A closed circuit breaker must not be racked out, so this piece bars the key from the racking screw. Sizes are from the screw's axis and the front cover's outer face.

- The screw's end is an 11 mm square, 8 mm behind the face. The cover is 1.5 mm thick, and its window reaches 15 mm above and below the axis.
- Guides: two studs with 8 mm journals, 60 mm back, 87 and 187 mm up. Their shoulders stand 12 mm to the right of the axis.
- Drive: a 4 mm crank pin crosses the guide plane. Breaker open: 70 back, 273.7 up. Closed: 79.9 back, 249.7 up. On opening it overshoots upward by 3.7 mm.
- Open, the window must be clear. Closed, the square must be covered.
- If a key is still in place, the breaker's closing must not be hindered.
- Between its connected, test and disconnected positions, the racking gear itself holds the breaker tripped.
- Yearly need: 1,000.

A light plate that hangs on the crank pin and falls by its own weight keeps the closing free: if a key is in the way, the plate rests on it and the pin moves on alone. For that the hook at the top is open below. It is 20 mm long, because the pin also travels 10 mm back. The plate doesn't bar a key that was left in, and a hand can lift it through the window; in both cases it is the racking gear's own trip that must open the breaker.

I cut it from 1.9 mm DC01 sheet and fold it once. The face, 29 x 47 mm, runs 3 mm behind the cover's front, between cover and screw. Open, its lower edge is level with the top of the window. Closed, it has dropped 24 mm and ends 9 mm below the axis, past the square's 5.5.

Two slots 8.2 mm wide guide the cheek on the studs. They allow 24 mm down and 6 mm up, which leaves room for the overshoot. Zinc plating finishes it.

The model, in build123d:

```python
"""Key shutter. Hangs on a crank of the pole shaft, and falls before the racking screw's square when the breaker closes; its open hook lets it rest on a key that was left in.

x counts from the breaker's middle, y rearward from the front cover's outer face, z up from the cradle's underside; the racking screw's axis lies at x = 118, z = 48.
"""

from math import acos, atan2, cos, degrees, dist, radians, sin
from build123d import *

BOX_T = 1.9
KEY_WINDOW = (104, 130, 33, 63)
SLIDE_X, SLIDE_Y, SLIDE_W, SLIDE_FACE_Y, SLIDE_STUD_Z = 130, 60, 20, 3, (135, 235)
KEY_SHUTTER_RISE = 6
CAM_SHAFT = (61, 213)
POLE_SHAFT = (100, 320)
LATCH_PIVOT = (48, 322)
CAM_R = 48
CAM_ROLLER_R = 10
LEVER_R, LEVER_OPEN, MAIN_LINK, TIE_LINK, LATCH_ARM, LATCH_SET = 40, -63, 69.5, 85, 52, 239.5
LATCH_PLAY = 1.5
SWITCH_CRANK = 30
COUNTER_SHAFT = (22, 288)
CUT = Mode.SUBTRACT


def polar(r, angle, centre=(0, 0)):
    return centre[0] + r * cos(radians(angle)), centre[1] + r * sin(radians(angle))


def heading(a, b):
    return degrees(atan2(b[1] - a[1], b[0] - a[0]))


def knee(a, first, b, second, side):
    """The pin between two links that hang on a and b."""
    span = dist(a, b)
    return polar(first, heading(a, b) + side * degrees(acos((first**2 + span**2 - second**2) / (2 * first * span))), a)


CLOSED_ROLLER = knee(CAM_SHAFT, CAM_R + CAM_ROLLER_R, polar(LATCH_ARM, LATCH_SET + LATCH_PLAY, LATCH_PIVOT), TIE_LINK, -1)
CLOSED_PIN = knee(POLE_SHAFT, LEVER_R, CLOSED_ROLLER, MAIN_LINK, 1)
POLE_SWING = heading(POLE_SHAFT, CLOSED_PIN) - LEVER_OPEN
SWITCH_WAY = heading(POLE_SHAFT, COUNTER_SHAFT)
SWITCH_PIN = polar(SWITCH_CRANK, SWITCH_WAY - POLE_SWING / 2, POLE_SHAFT)
KEY_SHUTTER_DROP = SWITCH_PIN[1] - polar(SWITCH_CRANK, SWITCH_WAY + POLE_SWING / 2, POLE_SHAFT)[1]
SLIDE_STUDS = [(SLIDE_Y, z) for z in SLIDE_STUD_Z]
AXES = {"X": Vector(1, 0, 0), "Y": Vector(0, 1, 0), "Z": Vector(0, 0, 1)}


def outline(*corners):
    """A polygon; a corner's third number is its radius."""
    points = [c[:2] for c in corners]
    if sum(a[0] * b[1] - a[1] * b[0] for a, b in zip(points, points[1:] + points[:1])) < 0:
        points.reverse()
    with BuildSketch() as s:
        Polygon(*points, align=None)
        for c in corners:
            if len(c) > 2 and c[2]:
                fillet(s.vertices().sort_by_distance((*c[:2], 0))[0], c[2])
    return s.sketch


def lobes(*eyes):
    """Eyes (u, v, radius), listed anticlockwise and joined by their tangents."""
    corners = []
    for a, b in zip(eyes, eyes[1:] + eyes[:1]):
        normal = heading(a, b) - degrees(acos((a[2] - b[2]) / dist(a[:2], b[:2])))
        corners += [polar(a[2], normal, a), polar(b[2], normal, b)]
    with BuildSketch() as s:
        Polygon(*corners, align=None)
        for u, v, r in eyes:
            with Locations((u, v)):
                Circle(r)
    return s.sketch


def folded(t, *path, r=None):
    """Section of a bent sheet that lies to the left of the path; the inside radius is r, or one thickness."""
    ways = [heading(a, b) for a, b in zip(path, path[1:])]
    near, far, r = [path[0]], [polar(t, ways[0] + 90, path[0])], r or t
    for corner, before, after in zip(path[1:], ways, ways[1:]):
        turn = (after - before + 180) % 360 - 180
        near.append((*corner, r + t if turn > 0 else r))
        far.append((*polar(t / cos(radians(turn / 2)), before + turn / 2 + 90, corner), r if turn > 0 else r + t))
    return outline(*near, path[-1], polar(t, ways[-1] + 90, path[-1]), *far[::-1])


def pad(axis, start, end, sketch, mode=Mode.ADD, draft=0):
    """Extrudes a sketch of (y, z), (x, z) or (x, y) along X, Y or Z; with draft it narrows toward the end."""
    plane = {"X": Plane.YZ.offset(start), "Y": Plane.XZ.offset(-start), "Z": Plane.XY.offset(start)}[axis]
    extrude(plane * sketch, amount=abs(end - start), dir=AXES[axis] * (1 if end > start else -1), taper=draft, mode=mode)


def pierce(axis, *sketches):
    for sketch in sketches:
        pad(axis, -600, 600, sketch, CUT)


def slider(face, rise, fall, *cheek):
    """The right-hand form of a plate that rises and falls on two studs, and has a face behind the lower cover."""
    pad("Z", *face, folded(BOX_T, (101, SLIDE_FACE_Y), (SLIDE_X, SLIDE_FACE_Y), (SLIDE_X, 18)))
    for sketch in cheek:
        pad("X", SLIDE_X - BOX_T, SLIDE_X, sketch)
    pierce("X", *[lobes((y, z + fall, 4.1), (y, z - rise, 4.1)) for y, z in SLIDE_STUDS])


(y, z), front, back, edge = SWITCH_PIN, SLIDE_Y - SLIDE_W / 2, SLIDE_Y + SLIDE_W / 2, KEY_WINDOW[3]
with BuildPart() as p:
    slider((edge, 110), KEY_SHUTTER_RISE, KEY_SHUTTER_DROP, outline(
        (18, 90), (back, 90, 10), (back, z - 50), (y - 4, z - 40), (y - 4, z + 2, 1.5), (y + 16, z + 2, 1), (y + 16, z + 10, 5), (front, z + 10, 10), (front, 110, 5), (18, 110)))

result = p.part
```
